- Job: the cross-member at the foot of a pallet stacker's mast. It joins mast, load legs and drive bay.
- Datum: x from the centreline, z from the floor. Its rear face lies on the mast's front.
- Mast uprights: x 305 to 360 on each side, from z 22 up.
- Two load legs, 90 x 55 mm, join it at x ±195, with their tops at z 77. Each brings about 8 kN upward, 760 mm behind the rear face.
- Welded to the rear face on each side: a 20 mm knee on top of the leg, at x ±195, z 77 to 202, and a 12 mm doubler from the knee and leg across to the upright, z 22 to 195. The bumper's screws pass through the doubler too.
- A 6 mm skirt bar butts on the front, outer faces at x ±360, z 110 to 150.
- The drive bay's floor is level with its top, at z 349.
- Bumper: M8 screws at x ±268 and ±290, z 47.
- Steering stop: an M16 screw at x 0, z 269, pointing forward.
- Height switch, M18 x 1: x 269, z 240. Draw-wire encoder: M4 at x -248 and -168, z 245.
- 300 a year, indoors.

Everything meets this piece in one plane, so it is a flat plate, laser cut from 20 mm S355, which welds readily. A folded or built-up beam would add seams just where the legs come through.

Each leg brings about 8 × 0.76 = 6.1 kN m. The legs therefore pass through open notches, 90.5 mm wide, and are welded on both faces. The 0.25 mm on each side lets them slide in and still locates them.

The plate doesn't carry this moment to the uprights by itself. Between leg and upright it is 327 mm high, and would be twisted to 3 × 6.1 × 10⁶ / (327 × 20²) = 140 MPa of shear, too much beside welds that are loaded at every lift. The knees and doublers on its rear face share the moment, and mustn't be left out.

The plate is 720 mm wide up to z 150, where the skirt bar needs something to butt on, and 706 mm above. It ends at z 349, level with the bay's floor.

Twenty millimetres also gives the M16 stop screw 1.25 diameters of thread. The bumper's four holes are 9 mm clearance holes. The switch and encoder holes are threaded. The small and tapped holes are drilled in a jig, to keep their positions to each other.

The part in OpenSCAD (millimetres):

```openscad
// Base beam, drawn lying on its rear face: y is the height from the floor, and z runs forward from the rear face.

$fn = 96;

GROUND_GAP = 22;
MAST_HALF = 360;
BEAM_T = 20;
DRIVE_PLATE_Z = 329;
DRIVE_PLATE_T = 20;
BAY_FLOOR = DRIVE_PLATE_Z + DRIVE_PLATE_T;
FORK_X = 195;
LEG_W = 90;
LEG_H = 55;
LEG_TOP = GROUND_GAP + LEG_H;
NOTCH_PLAY = 0.25;
STOP_Z = 269;
FORK_W = 180;
FORK_TOP = 88;
FORK_T = 6;
SPINE_T = 20;
HEEL_LOW = 20;
SPINE_OFF = FORK_W / 2 - FORK_T - SPINE_T / 2;
OUTER_SPINE_X = FORK_X + SPINE_OFF;
SLOW_ABOVE = 300;  // with the forks' top higher than this, the carriage no longer covers the height switch
MAST_SWITCH_Z = HEEL_LOW + 8 + SLOW_ABOVE - FORK_TOP;
WIRE_ENCODER_AT = [-208, 245];
WIRE_ENCODER_EARS = 80;
RIM_Z = 110;
RIM_H = 40;
SILL_TOP = RIM_Z + RIM_H;
BUMPER_Z = 47;
BUMPER_SCREWS = [268, 290];
CLEAR_8 = 9;
SIDES = [-1, 1];
eps = 0.01;


// Round holes, to be cut from a flat face.
module holes(d, points) {
    for (p = points) translate(p) circle(d = d);
}


module half_outline() {
    polygon([
        [-eps, GROUND_GAP],
        [MAST_HALF, GROUND_GAP],
        [MAST_HALF, SILL_TOP],
        [MAST_HALF - 7, SILL_TOP],
        [MAST_HALF - 7, BAY_FLOOR],
        [-eps, BAY_FLOOR]
    ]);
}


module beam() {
    linear_extrude(BEAM_T) difference() {
        union() {
            half_outline();
            mirror([1, 0]) half_outline();
        }
        for (s = SIDES)
            translate([s * FORK_X - LEG_W / 2 - NOTCH_PLAY, GROUND_GAP - eps])
                square([LEG_W + 2 * NOTCH_PLAY, LEG_H + eps]);
        holes(CLEAR_8, [for (s = SIDES, x = BUMPER_SCREWS) [s * x, BUMPER_Z]]);
        holes(16, [[0, STOP_Z]]);
        holes(18, [[OUTER_SPINE_X, MAST_SWITCH_Z]]);
        holes(4, [for (s = SIDES) WIRE_ENCODER_AT + [s * WIRE_ENCODER_EARS / 2, 0]]);
    }
}

beam();
```
